Between the torso and the skirt of a waiter robot there is a gap at the waist. A coloured band covers it and sheds spilled drinks. Two pieces make the ring, front and back, so 400 a year.

- Heights are above the floor. The torso's foot, at 888 mm, is an oval about 216 mm wide and 158 mm deep; the band is carried by it.
- The skirt ends at 856 mm. At 845 mm it is about 212 mm wide and 168 mm deep, and it narrows upward.
- The band must overlap the skirt without touching it, as the two are fixed separately.
- The rear piece comes away with the torso's back, straight to the rear. Leave about 1.5 mm between the pieces.
- Visible, wiped daily; carries only itself.

Spills run down the torso, so the band has to hang outside the skirt like a drip edge. It reaches from 888 mm down to 845 mm, 11 mm below the skirt's top. Near its lower edge its inside is about 226 mm wide, which leaves some 7 mm to the skirt at each side.

The outside is a soft roll. It swells from about 218 mm at the torso to 236 mm and turns in slightly at the bottom.

I form it from ABS, with a 3 mm wall, and paint it. A forming tool is affordable at 400 pieces, and the half ring comes off it front to back, with flanks that lean in by 2.6 degrees. Front and back have the same shape, so one tool makes both pieces.

Each piece ends 0.75 mm short of the middle. Together that is the 1.5 mm gap, and the back seats before the bands can meet.

The part in CadQuery (millimetres):

```python
"""Waist band."""

import math
import cadquery as cq

SEAM = 0.09  # the top rim stands this far below TORSO_Z, to leave room for the glue under the torso
DRAFT = 2.6  # of the forming tools, degrees
WALL = 3
BELT = [(836, 112, 90, 90, 2.5), (845, 116, 93, 93, 2.5), (853, 117.5, 94, 94, 2.5), (864, 118, 93, 93, 2.4), (878, 115, 88, 88, 2.4), (888, 109, 80, 80, 2.4), (894, 103, 74, 74, 2.4)]
BELT_Z = 845
TORSO_Z = 888
BELT_SEAM = 0.75


def sin(degrees):
    return math.sin(math.radians(degrees))


def tan(degrees):
    return math.tan(math.radians(degrees))


def between(x, y, z):
    """A block from its three ranges."""
    return cq.Workplane("XY").box(x[1] - x[0], y[1] - y[0], z[1] - z[0], centered=False).translate((x[0], y[0], z[0]))


def arch(z, half, depth, n, draft, count=8):
    """Points at even steps on half a rounded outline, from +x over +y to -x; its flanks lean in by the draft."""
    rises = [sin(k * 0.25) ** (2 / n) for k in range(361)]
    fine = [cq.Vector((half - tan(draft) * depth * r) * (1 - r ** n) ** (1 / n), depth * r, z) for r in rises]
    run = [0]
    for a, b in zip(fine, fine[1:]):
        run.append(run[-1] + (b - a).Length)
    quarter = []
    for k in range(count):
        s = run[-1] * k / count
        i = sum(r <= s for r in run) - 1
        quarter.append(fine[i] + (fine[i + 1] - fine[i]) * ((s - run[i]) / (run[i + 1] - run[i])))
    return [*quarter, cq.Vector(0, depth, z), *(cq.Vector(-p.x, p.y, z) for p in quarter[::-1])]


def even(rows, count):
    """Rows at even steps, on curves that pass through the given ones and never overshoot them."""
    steps = [math.hypot(b[0] - a[0], max(abs(v - u) for u, v in zip(a[1:4], b[1:4]))) for a, b in zip(rows, rows[1:])]
    rates = [[(v - u) / h for u, v in zip(a, b)] for a, b, h in zip(rows, rows[1:], steps)]
    slopes = [rates[0], *([2 * p * q / (p + q) if p * q > 0 else 0 for p, q in zip(a, b)] for a, b in zip(rates, rates[1:])), rates[-1]]
    out = []
    for i in range(count):
        s, k = i * sum(steps) / (count - 1), 0
        while k < len(steps) - 1 and s > steps[k]:
            s, k = s - steps[k], k + 1
        t, h = s / steps[k], steps[k]
        out.append([(1 + 2 * t) * (1 - t) ** 2 * a + t * (1 - t) ** 2 * h * p + t * t * (3 - 2 * t) * b + t * t * (t - 1) * h * q
                    for a, b, p, q in zip(rows[k], rows[k + 1], slopes[k], slopes[k + 1])])
    return out


def inset(grid, wall):
    """A net of points moved inward by the wall, square to its surface."""
    out = []
    for i, row in enumerate(grid):
        below, above = grid[max(i - 1, 0)], grid[min(i + 1, len(grid) - 1)]
        ends = [row[0], *row, row[-1]]
        out.append([p - (ends[j + 2] - ends[j]).cross(above[j] - below[j]).normalized() * wall for j, p in enumerate(row)])
    return out


def levelled(row):
    z = sum(p.z for p in row) / len(row)
    return [cq.Vector(p.x, p.y, z) for p in row]


def half_body(rows, side, wall, count, draft=DRAFT):
    """The front (side -1) or back (1) half of a body through rows; with a wall, the room inside it, which reaches 1 past the parting."""
    grid = [[cq.Vector(side * p.x, side * p.y, p.z) for p in arch(z, half, back if side > 0 else front, n, draft)] for z, half, front, back, n in even(rows, count)]
    if wall:
        grid = inset(grid, wall)
        grid = [levelled(grid[0]), *grid[1:-1], levelled(grid[-1])]
        grid = [[cq.Vector(row[0].x, -side, row[0].z), *row[1:-1], cq.Vector(row[-1].x, -side, row[-1].z)] for row in grid]
    sections = [
        cq.Wire.assembleEdges([cq.Edge.makeSpline(row, parameters=list(range(len(row)))), cq.Edge.makeLine(row[-1], row[0])])
        for row in grid
    ]
    return cq.Workplane(obj=cq.Solid.makeLoft(sections))


def belt_body(wall=0):
    return half_body(BELT, 1, wall, 12)


band = (
    belt_body()
    .intersect(between((-200, 200), (BELT_SEAM, 200), (BELT_Z, TORSO_Z - SEAM)))
    .cut(belt_body(WALL))
)

result = band
```
